- The plain-bearing half of a ball joint at the end of a wiper link.
- Link: 2 mm steel, its underside level with the ball's centre. Its eye is 22 mm in diameter, with four dovetails at 45° to the link, 3.5 mm wide at the neck, 5.2 mm at the end, reaching 12.2 mm from the centre.
- Ball: 16 mm steel, cut flat 5.5 mm above its centre, on a 12 mm neck.
- Below, a foam ring (28 mm outside, 16 mm bore, 5 mm thick) lies on a face 8.5 mm under the ball's centre; it should be squeezed by about 30%.
- Load: 2 kN sideways at worst. Tilt up to 8°.
- Pressed on in assembly, pulled off for service.
- Greased for life; water and grit outside.
- Yearly need: 90,000.

Acetal slides well on steel and is springy enough to snap. It is injection moulded round the link's eye and shrinks tight on the four dovetails. The eye then backs the plastic: 2 kN on 22 x 2 mm is 45 MPa.

The seat is 16.1 mm, for 0.1 mm of play, and the mouth 15.5 mm. Four lips, 1.2 mm thick and parted by 1.5 mm slits, each spread 0.25 mm to let the ball in. A 16.4 mm lead-in centres it. Pull-off force is to be tested, since grease lowers it.

Slits alone would let grit in, so a closed skirt, 26 mm across and 1.6 mm thick, surrounds the lips with room for them to spread. Skirt and lips end 3 mm below the centre, which leaves 0.8 mm of lead-in below the mouth. Ending at 5 mm, they would squeeze the 5 mm foam to 3.5 mm, but seal only up to about 7° of tilt: at 8° the skirt's raised side would stand 5.1 to 5.4 mm above the foam's seat, where the ring no longer reaches it. The shorter skirt needs thicker foam, as 5 mm wouldn't fill its 5.5 mm gap even when level. The foam's designer is therefore asked for a ring 8 mm thick: it is squeezed by 31%, to 5.5 mm, when level, and has 7.1 to 7.3 mm to fill at 8°. Foam kept squeezed takes a set, so its grade must lose no more than a quarter of those 2.5 mm: it then still stands 7.4 mm high. The open socket on the crank pin's lower ball sits on the same ring, so its designer is asked to end it 3 mm below the centre too. The roof leaves 0.8 mm above the ball's flat for grease, and the slits run on as grooves that vent it.

CAD program (FreeCAD, mm):

```python
"""Socket."""

import math
import FreeCAD as App
import Part
from FreeCAD import Vector

SOCKET_D, SOCKET_SHOULDER, SOCKET_DOME, SOCKET_TOP, SOCKET_BOTTOM, DISH_D, DIMPLE_D = 26, 4, 20, 8.5, -3, 9, 2.5  # at this bottom, 8 mm foam follows the skirt through 8 degrees of tilt
BALL_D = 16
BALL_PLAY = 0.1
CATCH = 0.5
LEAD_IN = 0.4
ROOF = 2.2
LIP_T, LIP_ROOT, SKIRT_T, SLIT_W, VENT = 1.2, -1, 1.6, 1.5, 0.6  # four lips snap over the ball inside a closed skirt
EYE_D, KEY_NECK, KEY_W, KEY_TO = 22, 3, 5.2, 12.2  # four dovetails, on which the socket shrinks tight
LINK_T = 2

ORIGIN, Z_AXIS = Vector(0, 0, 0), Vector(0, 0, 1)


def rounded(corners):
    """A polygon of (x, y) or (x, y, corner radius)."""
    points = [Vector(corner[0], corner[1], 0) for corner in corners]
    edges, ends = [], []
    for i, corner in enumerate(corners):
        point = points[i]
        if len(corner) == 2:
            ends.append((point, point))
            continue
        radius = corner[2]
        before = (points[i - 1] - point).normalize()
        after = (points[(i + 1) % len(points)] - point).normalize()
        half = before.getAngle(after) / 2
        start = point + before * (radius / math.tan(half))
        end = point + after * (radius / math.tan(half))
        middle = point + (before + after).normalize() * (radius / math.sin(half) - radius)
        edges.append(Part.Arc(start, middle, end).toShape())
        ends.append((start, end))
    for (_, start), (end, _) in zip(ends, ends[1:] + ends[:1]):
        edges.append(Part.LineSegment(start, end).toShape())
    return Part.Face(Part.Wire(Part.sortEdges(edges)[0]))


def revolved(profile):
    """A half section of (radius, z) or (radius, z, corner radius), turned about z."""
    section = rounded(profile).rotated(ORIGIN, Vector(1, 0, 0), 90)
    return section.revolve(ORIGIN, Z_AXIS, 360)


def link_eye():
    eye = Part.makeCylinder(EYE_D / 2, LINK_T)
    outline = rounded([(EYE_D / 2 - 0.5, -KEY_NECK / 2), (KEY_TO, -KEY_W / 2), (KEY_TO, KEY_W / 2), (EYE_D / 2 - 0.5, KEY_NECK / 2)])
    key = outline.extrude(Vector(0, 0, LINK_T))
    keys = [key.rotated(ORIGIN, Z_AXIS, angle) for angle in (45, 135, 225, 315)]
    eye = eye.multiFuse(keys).removeSplitter()
    # the upright edges are centred at mid thickness
    corners = [edge for edge in eye.Edges
               if abs(edge.CenterOfMass.z - LINK_T / 2) < 0.01 and abs(edge.CenterOfMass.y) > 1]
    return eye.makeFillet(0.3, corners)


def socket_body(ball, top):
    """Moulded round a link's eye; top is the half section above the link."""
    seat, rim, skirt = (ball + BALL_PLAY) / 2, SOCKET_D / 2, SOCKET_D / 2 - SKIRT_T
    lip = seat + LIP_T
    mouth = (ball - CATCH) / 2
    socket = revolved([(0, SOCKET_BOTTOM), (lip, SOCKET_BOTTOM), (lip + 0.03, LIP_ROOT, 0.3), (skirt - 0.03, LIP_ROOT, 0.3), (skirt, SOCKET_BOTTOM),
                       (rim - 0.05, SOCKET_BOTTOM, 0.4), (rim, 0), (rim, LINK_T), *top])
    link = Part.makeCylinder(SOCKET_D, LINK_T).cut(link_eye())

    lead_in = Part.makeCone((ball + LEAD_IN) / 2, mouth, -SOCKET_BOTTOM - math.sqrt(seat**2 - mouth**2), Vector(0, 0, SOCKET_BOTTOM))
    cavity = Part.makeSphere(seat).fuse(lead_in)
    groove = Part.makeCylinder(seat + VENT, SLIT_W, Vector(0, -SLIT_W / 2, 0), Vector(0, 1, 0))
    slit_l = 2 * lip + 0.6
    slit = groove.fuse(Part.makeBox(slit_l, SLIT_W, -SOCKET_BOTTOM, Vector(-slit_l / 2, -SLIT_W / 2, SOCKET_BOTTOM))).removeSplitter()
    for angle in (45, 135):  # the slits between the lips run on as grooves, which vent the grease
        cavity = cavity.fuse(slit.rotated(ORIGIN, Z_AXIS, angle)).removeSplitter()
    below_roof = Part.makeBox(2 * SOCKET_D, 2 * SOCKET_D, SOCKET_D + SOCKET_TOP - ROOF, Vector(-SOCKET_D, -SOCKET_D, -SOCKET_D))
    cavity = cavity.common(below_roof)  # grease lies between the ball's flat and the roof
    return socket.cut(link).cut(cavity).removeSplitter()


dome, dish, dimple = SOCKET_DOME / 2, DISH_D / 2, DIMPLE_D / 2

result = socket_body(BALL_D, [(SOCKET_D / 2 - 0.05, SOCKET_SHOULDER, 0.8), (dome, SOCKET_SHOULDER, 0.8), (dome - 0.2, SOCKET_TOP, 3), (dish, SOCKET_TOP),
                              (dish - 0.4, SOCKET_TOP - 0.4), (dimple, SOCKET_TOP - 0.4), (dimple - 0.4, SOCKET_TOP - 0.8), (0, SOCKET_TOP - 0.8)])
Part.show(result)
```
